- The upright vessel in which three electric elements, 2.5 kW together, heat circulating thermal oil.
- Datum: sealing face of the bottom flange; heights run upward.
- Bottom flange: ring with a 76.4 bore, from 0 to 10. Its sealing face must stay clean and flat.
- Top: a flat plate, underside at 404.
- Oil inlet: tube of 18 outside, at 57, on the front.
- Limit sensor's boss: 22 outside, at 376.5, on the front.
- Drain boss: 22 outside, at 27, on the rear.
- Inside: elements up to 380.5, and baffles of 71 diameter that turn the oil across them. Little oil may slip past their edges.
- All joints to the shell are permanent and oil-tight.
- 3 bar; oil from −25 to 200 °C, element sheaths at about 260 °C.
- Quantity: 400 a year.

A plain tube does the whole job, so I saw it from stock 76.1 x 2 in 304 and drill three holes. It welds to flange, plate and bosses, and the hot oil doesn't attack it.

The 72.1 mm bore leaves 0.55 mm round the baffles, so most of the oil has to cross the elements. A 3 mm wall would no longer let them in. For pressure 2 mm is ample: 0.3 x 72.1 / (2 x 2) = 5.4 MPa, and even ten times that at the edge of a hole would be only 54 MPa.

The tube is 400 mm long and stops 4 mm short of the flange's sealing face, so a weld inside that recess stays clear of the gasket. At the top it meets the plate squarely.

The inlet hole is 18.2 mm and the two boss holes are 22.2 mm, 0.1 mm of play a side for welding. The upper boss hole ends 16 mm below the top, and the drain's about 6 mm above the flange, so each weld has room.

The model, in FreeCAD:

```python
"""Heater shell. It is drawn with z = 0 at the tube's lower end, 4 mm above the flange's sealing face; the constants in _Z are heights above the ground."""

import FreeCAD as App
import Part
from FreeCAD import Vector

FRONT_RAIL_Z = 1041
PIPE_D = 18
PIPE_HOLE = PIPE_D + 0.2
POCKET_D = 22
BREAK_L = 10
HEATER_D, HEATER_WALL, HEATER_L, HEATER_CAP_T, HEATER_INLET_Z = 76.1, 2, 400, 4, 680
HEATER_Z = FRONT_RAIL_Z - BREAK_L - HEATER_CAP_T - HEATER_L
HEATER_DRAIN_Z = 650
HEATER_BOSS_HOLE = POCKET_D + 0.2
FLANGE_T = 10
FLANGE_GASKET_T = 1.5
FLANGE_Z = HEATER_Z - 4
BUNDLE_Z = FLANGE_Z - FLANGE_GASKET_T - FLANGE_T
ELEMENT_L = 385
ELEMENT_PITCH = 22
ELEMENT_Z = BUNDLE_Z - 8
LIMIT_Z = ELEMENT_Z + ELEMENT_L + ELEMENT_PITCH / 2  # the limit sensor's tip touches an element's crown, which runs dry first
FRONT = Vector(0, -1, 0)
REAR = Vector(0, 1, 0)


def drill(shape, d, at, way, depth):
    return shape.cut(Part.makeCylinder(d / 2, depth, at, way))


shell = Part.makeCylinder(HEATER_D / 2, HEATER_L)
shell = shell.cut(Part.makeCylinder(HEATER_D / 2 - HEATER_WALL, HEATER_L))
shell = drill(shell, PIPE_HOLE, Vector(0, 0, HEATER_INLET_Z - HEATER_Z), FRONT, HEATER_D)
shell = drill(shell, HEATER_BOSS_HOLE, Vector(0, 0, HEATER_DRAIN_Z - HEATER_Z), REAR, HEATER_D)
shell = drill(shell, HEATER_BOSS_HOLE, Vector(0, 0, LIMIT_Z - HEATER_Z), FRONT, HEATER_D)

result = shell
Part.show(result)
```
